A small closed ring serves two places on a desk trestle, 8,000 times a year in all. On the butt of a 6 mm steel locking pin it stands upright, as a grip for finger and thumb and as the end of a chain; the pin's axis lies 6 mm above a flat rail, which the ring must clear. Under a corner of that steel rail, lying flat and partly beyond its edge, the same ring anchors the chain's other end. The chain is made of 1.6 mm wire, with links 9 mm wide and 5.8 mm inside, and its end links are closed through the rings. Pulls by hand reach about 50 N. It is seen from close by, and must not scratch fingers or let a link slip out.

The pin's axis is 6 mm above the rail, so an upright ring centred on it may be 12 mm high at most. This one is an oval of 20 x 11 mm, and clears the rail by 0.5 mm. The longer way gives finger and thumb something to hold.

Wire of 3 mm passes easily through a link that is 5.8 mm wide inside, and leaves an opening of 14 x 5 mm for the chain. Taking the oval's end as a simple beam over 8 mm, a 50 N pull in the ring's plane gives 50 x 8 / 4 / 2.65 mm³ = 38 MPa, little for S235. The flat ring has it harder: the chain hangs from its end, where the wire's centre is 6.5 mm beyond the end of the rail. If the straight side under the rail carries all of a 50 N pull downwards, it bends with 50 x 6.5 / 2.65 = 123 MPa and twists with 50 x 4 / 5.3 = 38 MPa. Together that is √(123² + 3 x 38²), about 140 MPa, still below the 235 MPa at which S235 yields.

Soft steel wire bends to this shape cheaply and welds to both pin and rail. Its ends meet, 0.2 mm apart, in the middle of one straight side, and are welded shut so that no link slips out. Tumbling takes off sharp edges before plating.

The part in CadQuery (millimetres):

```python
"""Eye."""

import cadquery as cq

EYE_L, EYE_W, EYE_WIRE = 20, 11, 3
EYE_GAP = 0.2  # where the wire's ends meet before they are welded shut


def make_oval(length, width, wire, gap):
    """A ring of wire, lying along x."""
    radius = (width - wire) / 2
    straight = (length - width) / 2
    centre_line = (
        cq.Workplane("XY")
        .moveTo(gap / 2, radius)
        .lineTo(straight, radius)
        .threePointArc((straight + radius, 0), (straight, -radius))
        .lineTo(-straight, -radius)
        .threePointArc((-straight - radius, 0), (-straight, radius))
        .lineTo(-gap / 2, radius)
    )
    return (
        cq.Workplane("YZ", origin=(gap / 2, radius, 0))
        .circle(wire / 2)
        .sweep(centre_line)
    )


result = make_oval(EYE_L, EYE_W, EYE_WIRE, EYE_GAP)
```
